- Encloses the +x half of an oil-filled transformer tank. The other half meets it at x = 0.
- Datum: tank centre, top of the floor plate. The end face lies at x = 897 mm and the side faces at y = ±485 mm. Rim and belt bars fit round outside corners of 20 mm radius.
- The wall stands on the floor and ends level with the rim's top, 1,425 mm up.
- Upright ribs, 15.9 mm thick, stand outside at x = 0 and 570 mm. A belt runs round 703 mm up.
- Eight radiator pipes, 88.9 mm across, enter both sides at x = 256.5 and 769.5 mm, 298 and 1,298 mm up. A 31.75 mm sampling boss enters the end at y = 0, 75 mm up.
- Pressure: 47 kPa outward at the relief valve's setting, 50 kPa inward during filling. The largest end panel is 700 mm high and 970 mm wide.
- Oil from -25 to 90 °C; outdoors. Nobody may work inside the tank.
- 150 a year.

This half of the tank has to bear 47 kPa outward and 50 kPa inward, and every weld on it must be reachable from outside. I make it as one U of 7.94 mm S355 plate, laser cut and bent on the heavy brake. Two flat corners would need two more oil-tight seams. The U leaves only the two upright seams at x = 0, and the middle ribs cover both.

The end panel sets the thickness: 0.43 x 0.050 x 700²/7.94² gives about 167 MPa, against a yield of 355. The bends have a 12 mm inside radius, about one and a half times the plate, which gives the 20 mm outside that the rim and belt bars need.

All openings are cut in the flat blank. The eight port holes are 89.3 mm and the sampling hole is 32.15 mm, each 0.4 mm over its part, so that pipe and boss slip in and a fillet weld can close the gap.

CAD program (CadQuery, mm):

```python
"""Far wall.

Drawn with its end at x = -897; in the tank it is turned half a turn about z, which brings the end to x = +897.
"""

import cadquery as cq

PLATE_8 = 7.94
PLATE_13 = 12.7
WELD_GAP = 0.4  # a pipe's hole over the pipe
TANK_L, TANK_W, TANK_CORNER, WALL = 1794, 970, 20, PLATE_8  # the wall bears 0.35 bar over the oil's head
END_X, SIDE_Y = TANK_L / 2, TANK_W / 2
SKID_H = 127
FLOOR_TOP = SKID_H + PLATE_13
RIM_TOP = 1565
PORT_PITCH, PORT_LOW, PORT_RISE, PORTS_A_SIDE = 513, 438, 1000, 4  # for eight radiators of nine panels, 480 wide
PORT_PIPE = 88.9
SAMPLER_Z = 215
DRUM_DRAIN_D = 31.75


def row(count, pitch):
    return [(k - (count - 1) / 2) * pitch for k in range(count)]


outlet = DRUM_DRAIN_D
outlet_y = 0
outlet_z = SAMPLER_Z

high = RIM_TOP - FLOOR_TOP
inside = (
    cq.Workplane("XY")
    .box(END_X - WALL, TANK_W - 2 * WALL, high, centered=(False, True, False))
    .translate((WALL - END_X, 0, 0))
    .edges("|Z and <X")
    .fillet(TANK_CORNER - WALL)
)
ports = (
    cq.Workplane("XZ")
    .pushPoints([(at, z - FLOOR_TOP) for at in row(PORTS_A_SIDE, PORT_PITCH) if at < 0 for z in (PORT_LOW, PORT_LOW + PORT_RISE)])
    .circle((PORT_PIPE + WELD_GAP) / 2)
    .extrude(SIDE_Y, both=True)
)
drain = (
    cq.Workplane("YZ")
    .center(outlet_y, outlet_z - FLOOR_TOP)
    .circle((outlet + WELD_GAP) / 2)
    .extrude(-END_X)
)

result = (
    cq.Workplane("XY")
    .box(END_X, TANK_W, high, centered=(False, True, False))
    .translate((-END_X, 0, 0))
    .edges("|Z and <X")
    .fillet(TANK_CORNER)
    .cut(inside)
    .cut(ports)
    .cut(drain)
)
```
